Innermost of three cases of a rover's gearbox. Origin on the output shaft's axis, at the chain housing's outer face; z points into the gearbox.

- Housing: 10 mm wall with a 70 mm hole, and countersunk M8 screws from behind at (±50, 42) and (±72, −80).
- Cables: they leave the housing's pivot through a 40 mm hole at (0, −180), in a plug whose flange is 46 mm across and lies on the outer face.
- Output shaft: 62 × 16 roller bearing at z 0 to 16, with a 47 × 7 seal behind it. Its second bearing is centred at z = 49. A chain pulls up to 9.4 kN at z = −46.
- Countershaft at (−39.1, −69.8): 47 × 14 roller bearing, ending at z = 16.
- Gears: 122.5 mm across on the output shaft and 47.5 on the countershaft, between z = 17 and 41.
- Next case: meets at z = 42, with M8 screws at (97, −141), (108, −33), (±62, 65), (−105, −39), (−71, −169), (−10, −145), and 8 mm dowels at (113, −88), (−107, −95).
- It holds grease, with an M16 × 1.5 breather and drain.
- Eight a year.

The chain hangs outside both bearings, so the first one takes 9.4 × 94.6/41 = 21.7 kN from it. Over a 62 × 16 seat that is 22 MPa, which 6061 carries without a steel liner. The floor is therefore 16 mm thick, the full width of that bearing.

A 69.9 mm pilot, 9 mm long, centres the case in the housing and stays inside its 10 mm wall. The seal sits within the pilot, so it takes no extra length.

At eight a year a casting pattern doesn't pay, so I mill the case from a block. Gear room, both bearing seats and dowel holes are cut in one set-up, which keeps the shafts 80 mm apart and parallel. The block is then turned over for the pilot.

The outline wraps round the screws and dowels. The breather's hole breaks into the gear room at the top and the drain's at the lowest point.

CAD program (FreeCAD, mm):

```python
"""Final case."""

import math
import FreeCAD as App
import Part
from FreeCAD import Vector

PITCH = {3: 0.5, 4: 0.7, 5: 0.8, 6: 1, 8: 1.25, 10: 1.5, 12: 1.75}
TAP_DRILL = {3: 2.5, 4: 3.3, 5: 4.2, 6: 5, 8: 6.8, 10: 8.5, 12: 10.2}
EASY = 0.1  # comes off a pilot whose hole is routed
PORT_D = 16
FIRST = (1.5, 17, 85)
LOW = (2, 20, 58)
FINAL = (2.5, 17, 47)
LAY_ANGLE = -59.5
FIRST_A, LOW_A, FINAL_A = (m * (a + b) / 2 for m, a, b in (FIRST, LOW, FINAL))
COUNTER_ANGLE = LAY_ANGLE - math.degrees(math.acos((FIRST_A**2 + FINAL_A**2 - LOW_A**2) / (2 * FIRST_A * FINAL_A)))
LAY, COUNTER = [(a * math.cos(math.radians(t)), a * math.sin(math.radians(t))) for a, t in ((FIRST_A, LAY_ANGLE), (FINAL_A, COUNTER_ANGLE))]
BRAKE_TEETH, BRAKE_ANGLE, SHIFT_REACH, SHIFT_ROD_ANGLE, SHIFT_RAIL_ANGLE = 17, -100, 75, -45, -63  # brake and shift parts in the other two cases; the gear room has the same outline in all three
BRAKE_A = LOW[0] * (BRAKE_TEETH + LOW[2]) / 2
BRAKE_AT, SHIFT_ROD, SHIFT_RAIL = [(x + a * math.cos(math.radians(t)), y + a * math.sin(math.radians(t)))
                                   for (x, y), a, t in ((COUNTER, BRAKE_A, BRAKE_ANGLE), (LAY, SHIFT_REACH, SHIFT_ROD_ANGLE), (LAY, SHIFT_REACH, SHIFT_RAIL_ANGLE))]
GEAR_ROOM = [(*LAY, 68), (35, 30, 35), (-35, 30, 35), (*COUNTER, 64), (*BRAKE_AT, 23), (-8, -153, -17), (*SHIFT_RAIL, 14), (*SHIFT_ROD, 11)]
CASE_BOLTS, CASE_DOWELS = [(97, -141), (108, -33), (62, 65), (-62, 65), (-105, -39), (-71, -169), (-10, -145)], [(113, -88), (-107, -95)]
CASE_BOSS_R = 9.5
CASE_BROW = [(*SHIFT_RAIL, 23)] + [(*p, CASE_BOSS_R) for p in (CASE_BOLTS[0], CASE_DOWELS[0], *CASE_BOLTS[1:5], CASE_DOWELS[1])]
CASE_SUMP = [(*CASE_BOLTS[5], CASE_BOSS_R), (-38, CASE_BOLTS[5][1], CASE_BOSS_R), (2, -177, -24)]  # hollow where the cables leave the pivot
CASE_MOUNTS, CASE_PILOT, CASE_PILOT_H = [(50, 42), (-50, 42), (72, -80), (-72, -80)], 70, 9
CASE_FLOOR = 16
MIDDLE_CASE = 42
DOWN = Vector(0, 0, -1)


def level(points, z):
    return [Vector(x, y, z) for x, y in points]


def belt(circles, z=0):
    """The outline of a belt laid anticlockwise round circles (x, y, r); a negative radius makes a hollow."""
    runs = []
    for (x0, y0, r0), (x1, y1, r1) in zip(circles, circles[1:] + circles[:1]):
        runs.append(math.atan2(y1 - y0, x1 - x0) - math.acos((r0 - r1) / math.hypot(x1 - x0, y1 - y0)))
    on = lambda circle, a: Vector(circle[0] + circle[2] * math.cos(a), circle[1] + circle[2] * math.sin(a), z)
    edges = []
    for k, circle in enumerate(circles):
        wrap = (runs[k] - runs[k - 1]) % math.copysign(math.tau, circle[2])
        edges.append(Part.Arc(on(circle, runs[k - 1]), on(circle, runs[k - 1] + wrap / 2), on(circle, runs[k])).toShape())
        edges.append(Part.LineSegment(on(circle, runs[k]), on(circles[(k + 1) % len(circles)], runs[k])).toShape())
    return Part.Face(Part.Wire(edges))


def drill(point, diameter, depth, way=DOWN):
    """The cutter for a hole from point along way."""
    return Part.makeCylinder(diameter / 2, depth, point, way)


def tap(point, size, depth):
    """A blind metric thread down from point, drilled three pitches deeper."""
    return [drill(point, size, depth), drill(point, TAP_DRILL[size], depth + 3 * PITCH[size])]


DRAIN, BREATHER = ((Vector(x, CASE_BOLTS[k][1] + e * CASE_BOSS_R, (CASE_FLOOR + MIDDLE_CASE) / 2), Vector(0, -e, 0)) for x, k, e in ((BRAKE_AT[0], 5, -1), (-30, 2, 1)))
PORT_DEPTH = 15


def case_outline():
    """Round the bolts and dowels."""
    return belt(CASE_BROW + CASE_SUMP)


def seat(point, diameter, depth, relief):
    """A blind H7 bearing seat down from point, relieved under the inner ring."""
    return [drill(point, diameter, depth), drill(point, diameter - 6, depth + relief), lead_in(point, diameter)]


def lead_in(point, diameter):
    return Part.makeCone(diameter / 2 + 0.5, diameter / 2, 0.5, point, DOWN)


def dowel_hole(point):
    return [drill(point, 8, 11), drill(point, 7.8, 13)]


case = case_outline().extrude(Vector(0, 0, MIDDLE_CASE))
case = case.cut(belt(GEAR_ROOM, CASE_FLOOR).extrude(Vector(0, 0, MIDDLE_CASE)))
pilot = Part.makeCylinder((CASE_PILOT - EASY) / 2, CASE_PILOT_H, Vector(0, 0, -CASE_PILOT_H))
pilot = pilot.makeChamfer(0.5, [e for e in pilot.Edges if e.CenterOfMass.z < -CASE_PILOT_H + 0.1])
case = case.fuse(pilot).removeSplitter()

floor = Vector(0, 0, CASE_FLOOR)
cuts = [
    drill(floor, 62, 16),  # NJ206, H7
    lead_in(floor, 62),
    drill(floor, 47, CASE_FLOOR + CASE_PILOT_H),  # seal 30 x 47 x 7
]
cuts += seat(Vector(*COUNTER, CASE_FLOOR), 47, 14, 0.5)  # NJ204
for point in level(CASE_MOUNTS, CASE_FLOOR):
    cuts.append(drill(point, 8, CASE_FLOOR))  # M8
for point in level(CASE_BOLTS, MIDDLE_CASE):
    cuts += tap(point, 8, 24)
for point, way in (DRAIN, BREATHER):
    cuts.append(drill(point, PORT_D, PORT_DEPTH, way))  # M16 x 1.5
for point in level(CASE_DOWELS, MIDDLE_CASE):
    cuts += dowel_hole(point)
for cutter in cuts:
    case = case.cut(cutter)

result = case.removeSplitter()
Part.show(result)
```
